In a servo motor's stator, each coil side must be kept off the earthed iron of its slot. Taking radii from the shaft's axis, the slot runs from 27.2 mm, where it is 4.5 mm wide, to a floor at 43.8 mm, where it is 10.4 mm wide with 1 mm corner radii. It is 127 mm long.

A wedge will later close the narrow side and lap inside this piece. The supply is a 325 V switched bus, and the winding may reach 130 °C before it is cut off. Varnish soaks the finished winding. The piece goes in from one end of the stack, before the coil, and must stay put by itself until then. 18,000 are needed a year.

The slot's area belongs to the copper, so the insulation must be thin. A 0.25 mm PET film takes 10.4 mm² of the slot's 123. It has to be the grade rated for 155 °C, since plain PET has no margin at 130 °C.

The film is die cut flat and creased hot to the two floor corners. It is pinched to enter, then springs out against the flanks and stays there until the varnish sets.

It is 132 mm long, so a 2.5 mm cuff stands out at each end. That is where the wires bend over the sharp edge of the iron, and where current could creep along the surface. The sides run up to 0.3 mm below the tooth tips. The top is left open for the wires, and the high sides give the wedge something to lap.

CAD program (FreeCAD, mm):

```python
"""Slot liner."""

import math
import FreeCAD as App
import Part
from FreeCAD import Vector

SHEET = 0.5
SHEETS = 254
STACK_L = SHEET * SHEETS
SLOTS = 18
TOOTH_W = 5
SLOT_TOP = 27.2
SLOT_FLOOR = 43.8
SLOT_R = 1
FILM, CUFF, TUCK = 0.25, 2.5, 0.02  # the liner runs up under the tooth tips and stands out of the stack
SLOT_PITCH, LINER_TOP = 360 / SLOTS, SLOT_TOP + 0.3


def slot_half_width(x, inset=0):
    """Half the width of a slot that lies along X, between parallel teeth."""
    lean = math.radians(SLOT_PITCH / 2)
    return x * math.tan(lean) - (TOOTH_W / 2 + inset) / math.cos(lean)


def slot_corners(top, floor, top_inset, floor_inset):
    """The corners of a slot from x = top to x = floor, drawn in from the flanks."""
    near, far = slot_half_width(top, top_inset), slot_half_width(floor, floor_inset)
    return [(top, -near), (floor, -far), (floor, far), (top, near)]


def slot_section(top, inset):
    """A slot from x = top to its floor, drawn in by inset from flanks and floor."""
    floor, length = SLOT_FLOOR - inset, STACK_L + 2 * CUFF
    points = [Vector(x, y, -CUFF) for x, y in slot_corners(top, floor, inset, inset)]
    slot = Part.Face(Part.makePolygon(points + points[:1])).extrude(Vector(0, 0, length))
    corners = [e for e in slot.Edges
               if abs(e.Length - length) < 1e-4 and abs(e.CenterOfMass.x - floor) < 1e-4]
    return slot.makeFillet(SLOT_R - inset, corners)


outside, inside = slot_section(LINER_TOP, TUCK), slot_section(LINER_TOP - 1, TUCK + FILM)
# the film's edges stay square to the slot's middle line, 10 degrees off square to the flanks
liner = outside.cut(inside)

result = liner
Part.show(result)
```
